- Lower half of a slide-in battery for a toy quadcopter, changed by thumb without tools.
- Datum: centre of the front edge at floor level; y runs rearwards to the tail, z up, mm.
- Bay: 30.2 wide at its narrowest; rails below at z −0.1, x ±13.4; ceiling z 11.2. Length available: 72. Two stops, at x ±10 to ±11.3 and from z 3 up, meet the nose at y 0.
- A fixed wall under the bay, x ±11.4, has its front face at y 58.9 and its top at z −2.1. It must hold the battery in.
- Contents: lithium pouch cell 26 x 48 x 8 at y 8.7–56.7, hung from the lid; charge board 26.8 x 6 x 0.8, underside z 4.2, at y 1.2–7.2.
- Board sockets face forwards at x 0 and x 9. Plugging pushes the board rearwards, and the cell must not take that push.
- The lid closes at z 10 and reaches down to z 2.7 at y 69.5.
- It must refuse to go in upside down. 300,000 yearly.

The tray needs a box and a spring, and ABS can be both in one moulding, which saves a latch part and its assembly. Floor and sides are 1.0 and 1.1 mm.

**Latch.** A tongue 15 mm wide and 2 mm thick lies under the floor and starts at y 44.2. Its 1 mm barb stops about 0.3 mm in front of the fixed wall. Lifted to the lid's stop, the root strains by about 1.5 x 2 x 2.66 / 25.3² = 1.2 %, which ABS takes repeatedly. A slot in the floor gives the tongue room to rise, and two runners keep its foot from rocking. The hollow pad has ribs and a lip to pull by.

**Plug forces.** The charge board lies on two ribs against a 1.3 mm bulkhead that runs from wall to wall, so the push goes into the sides and not the cell.

**Insertion.** The lower front edge is chamfered. A rib 1.1 mm high under the nose meets the bay's ceiling if the battery is turned over.

**Floor slots.** A single window of 15 x 20 mm in the floor would bare the cell's soft pouch whenever the battery is out, and a key or a fingernail could pierce it. Fourteen crosswise slots, two abreast at y 16.5–35.9, let air to the cell instead, through about 110 mm² in all. They are 1.4 mm wide, where a house key is about 2 mm thick, with bars of 1.6 mm between them. Each is only 6 mm long, since a fingernail would slip edgewise into one of 15 mm. The round tip of a nail 10 mm wide enters 6 mm by 5 − √(5² − 3²) = 1 mm, and the pouch lies 2 mm above the floor's underside.

The model, in FreeCAD:

```python
"""Battery tray, drawn where it sits in the quadcopter: the brief's datum is at x 0, y -22.2, z 14.8 here."""

import math
import FreeCAD as App
import Part
from FreeCAD import Vector

CORE_DRAFT = 0.75
BELLY_END = 38.3
KEEPER_T = 1.6
BATTERY_W, BATTERY_FRONT, BATTERY_BACK, BATTERY_LOW, BATTERY_HIGH = 29.8, -22.2, 47.3, 14.8, 25.8
CASE_WALL, CASE_SIDE = 1.0, 1.1  # floor and lid, and the walls between them
LATCH_W, LATCH_T, LATCH_ROOT, LATCH_END, LATCH_SLIT, LATCH_FOOT = 15, 2, 22, 48.3, 1, 4.5  # the tongue lies under the floor's level
BARB_H = 1
BARB_L = 3.6
RUNNER_L = 30
BARB_ROOM = 0.25  # the barb passes the keeper by this much when the battery is home
PAD_FROM, PAD_Z, LIP_Z = 41, 9.8, 8.2
CASE_LEAD, KEY_X, KEY_H, KEY_L = 0.9, 10.2, 1.1, 10  # the nose's chamfer, and a rib that refuses the battery upside down
CASE_SLOTS_Y, CASE_SLOT, CASE_SLOT_PITCH = 4, (6, 1.4), (9, 3)  # they air the cell, and keep keys and fingernails off it
CHARGER_L, CHARGER_Z, USB_X, BULKHEAD_T = 6, 19, 9, 1.3


def tan(degrees):
    return math.tan(math.radians(degrees))


def polygon(points):
    """A closed wire through the points."""
    return Part.makePolygon(points + points[:1])


def rectangle(x0, x1, y0, y1, z):
    return polygon([Vector(x0, y0, z), Vector(x1, y0, z), Vector(x1, y1, z), Vector(x0, y1, z)])


def block(x0, x1, y0, y1, z0, z1, draft=0):
    """The rectangle at z0, narrowing toward z1."""
    if not draft:
        return Part.makeBox(x1 - x0, y1 - y0, abs(z1 - z0), Vector(x0, y0, min(z0, z1)))
    by = abs(z1 - z0) * tan(draft)
    return Part.makeLoft([rectangle(x0, x1, y0, y1, z0), rectangle(x0 + by, x1 - by, y0 + by, y1 - by, z1)], True, True)


def swept(points, x0, x1):
    """A polygon of (y, z) points, pushed from x0 to x1."""
    return Part.Face(polygon([Vector(x0, y, z) for y, z in points])).extrude(Vector(x1 - x0, 0, 0))


def case_plan(by, z):
    """The case's rounded outline at height z, moved inward."""
    r = 1.6 - by
    x, y = BATTERY_W / 2 - by - r, (BATTERY_BACK - BATTERY_FRONT) / 2 - by - r
    middle = (BATTERY_FRONT + BATTERY_BACK) / 2
    corners = [(x, y, 0), (-x, y, 90), (-x, -y, 180), (x, -y, 270)]
    arcs = [Part.makeCircle(r, Vector(cx, middle + cy, z), Vector(0, 0, 1), a, a + 90) for cx, cy, a in corners]
    edges = []
    for k in range(4):
        edges += [Part.makeLine(arcs[k - 1].Vertexes[-1].Point, arcs[k].Vertexes[0].Point), arcs[k]]
    return Part.Wire(edges)


def case_body(side, z0, z1):
    """The case's outline at z0, narrowing toward z1."""
    return Part.makeLoft([case_plan(side, z0), case_plan(side + abs(z1 - z0) * tan(CORE_DRAFT), z1)], True, True)


def case_room(side=CASE_SIDE, floor=CASE_WALL):
    return case_body(side, BATTERY_HIGH - CASE_WALL, BATTERY_LOW + floor)


def case_ports():
    """Notches in the front wall for the contact socket and for the Micro-USB B charging socket, and in the rear wall over the latch."""
    x = LATCH_W / 2 + LATCH_SLIT + 0.15
    return [*(block(at - 4.1, at + 4.1, BATTERY_FRONT - 1, BATTERY_FRONT + 1.5, BATTERY_HIGH, CHARGER_Z + 0.7, CORE_DRAFT) for at in (0, USB_X + 0.3)),
            block(-x, x, BATTERY_BACK - 2.5, LATCH_END + 1, BATTERY_HIGH, BATTERY_LOW, CORE_DRAFT)]


def latch_slot():
    """The opening in the floor into which the tongue rises."""
    x = LATCH_W / 2 + LATCH_SLIT
    return block(-x, x, LATCH_ROOT, LATCH_END + 1, BATTERY_LOW + CASE_WALL + 0.5, BATTERY_LOW)


def pad_hollow(by=CASE_SIDE):
    return block(by - LATCH_W / 2, LATCH_W / 2 - by, PAD_FROM + by, LATCH_END - by, BATTERY_LOW, PAD_Z + by, CORE_DRAFT)


def nose_chamfer(z, way, size):
    """Cuts the lead-in along the case's lower (-1) or upper (1) front edge."""
    line = [(BATTERY_FRONT - size, z - 1.5 * way * size), (BATTERY_FRONT + 3 * size, z + 0.5 * way * size), (BATTERY_FRONT - size, z + 0.5 * way * size)]
    return swept(line, -BATTERY_W, BATTERY_W)


def air_slot(x, y):
    """A round-ended slot through the floor."""
    r = CASE_SLOT[1] / 2
    a = CASE_SLOT[0] / 2 - r
    z, up = BATTERY_LOW, Vector(0, 0, 1)
    outline = Part.Wire([
        Part.makeLine(Vector(x - a, y - r, z), Vector(x + a, y - r, z)),
        Part.makeCircle(r, Vector(x + a, y, z), up, -90, 90),
        Part.makeLine(Vector(x + a, y + r, z), Vector(x - a, y + r, z)),
        Part.makeCircle(r, Vector(x - a, y, z), up, 90, 270),
    ])
    return Part.Face(outline).extrude(Vector(0, 0, CASE_WALL))


def latch():
    """Foot, runners, tongue, barb, and a hollow thumb pad with ribs and a lip to pull by."""
    low, catch = BATTERY_LOW - LATCH_T, BELLY_END - KEEPER_T - BARB_ROOM
    solid = swept([(LATCH_ROOT - LATCH_FOOT - 2, BATTERY_LOW), (LATCH_ROOT - LATCH_FOOT + 1, low), (LATCH_ROOT, low), (LATCH_ROOT, BATTERY_LOW)], -KEY_X, KEY_X)
    y = LATCH_ROOT - LATCH_FOOT / 2 - RUNNER_L / 2
    runner = [(y, BATTERY_LOW), (y + 5, low), (y + RUNNER_L - 5, low), (y + RUNNER_L, BATTERY_LOW)]
    for at in (KEY_X, -KEY_X):
        solid = solid.fuse(swept(runner, at - CASE_SIDE / 2, at + CASE_SIDE / 2))
    tongue = [(LATCH_ROOT, low), (catch - BARB_L, low), (catch - 0.5, low - BARB_H), (catch, low - BARB_H), (catch, low),
              (PAD_FROM + 0.5, low), (PAD_FROM + 0.5, BATTERY_LOW), (LATCH_ROOT, BATTERY_LOW)]
    solid = solid.fuse(swept(tongue, -LATCH_W / 2, LATCH_W / 2))
    solid = solid.fuse(block(-LATCH_W / 2, LATCH_W / 2, PAD_FROM, LATCH_END, BATTERY_LOW, PAD_Z, CORE_DRAFT))
    x = LATCH_W / 2 - 0.6
    solid = solid.fuse([block(-x, x, LATCH_END - 1.3, LATCH_END - 0.1, PAD_Z, LIP_Z),
                        *(block(-x, x, y, y + 0.9, PAD_Z, PAD_Z - 0.4) for y in (PAD_FROM + 0.4, PAD_FROM + 2.3, PAD_FROM + 4.2))])
    return solid.cut(pad_hollow()).removeSplitter()


bulkhead, x = BATTERY_FRONT + CASE_SIDE + CHARGER_L + 0.15, (BATTERY_W - CASE_SIDE) / 2
tray = case_body(0, BATTERY_HIGH - CASE_WALL, BATTERY_LOW)
for tool in [case_room(), *case_ports(), latch_slot()]:
    tray = tray.cut(tool)
tray = tray.fuse(swept([(BATTERY_FRONT + 0.6, BATTERY_LOW + 2), (BATTERY_FRONT + 0.6, BATTERY_LOW + 0.7), (BATTERY_FRONT + 3.4, BATTERY_LOW + 0.7)], -x, x)).removeSplitter()
tray = tray.cut(nose_chamfer(BATTERY_LOW, -1, CASE_LEAD))
# the charge board lies on two ribs, and a bulkhead from wall to wall takes the plugs' push off the cell
for at in (-USB_X, USB_X):
    tray = tray.fuse(block(at - 0.55, at + 0.55, BATTERY_FRONT + 0.5, bulkhead + 0.5, BATTERY_LOW + 0.8, CHARGER_Z, CORE_DRAFT))
tray = tray.fuse(block(-x, x, bulkhead - 0.05, bulkhead + BULKHEAD_T, BATTERY_LOW + 0.5, CHARGER_Z + 2, CORE_DRAFT)).removeSplitter()
tray = tray.cut([air_slot(i * CASE_SLOT_PITCH[0], CASE_SLOTS_Y + j * CASE_SLOT_PITCH[1]) for i in (-0.5, 0.5) for j in range(-3, 4)])
y = BATTERY_FRONT + 2 * CASE_LEAD
key = [(y, BATTERY_LOW), (y + 2, BATTERY_LOW - KEY_H), (y + KEY_L - 2, BATTERY_LOW - KEY_H), (y + KEY_L, BATTERY_LOW)]
tray = tray.fuse(swept(key, KEY_X - CASE_SIDE / 2, KEY_X + CASE_SIDE / 2))
tray = tray.fuse(latch()).removeSplitter()

result = tray
Part.show(result)
```
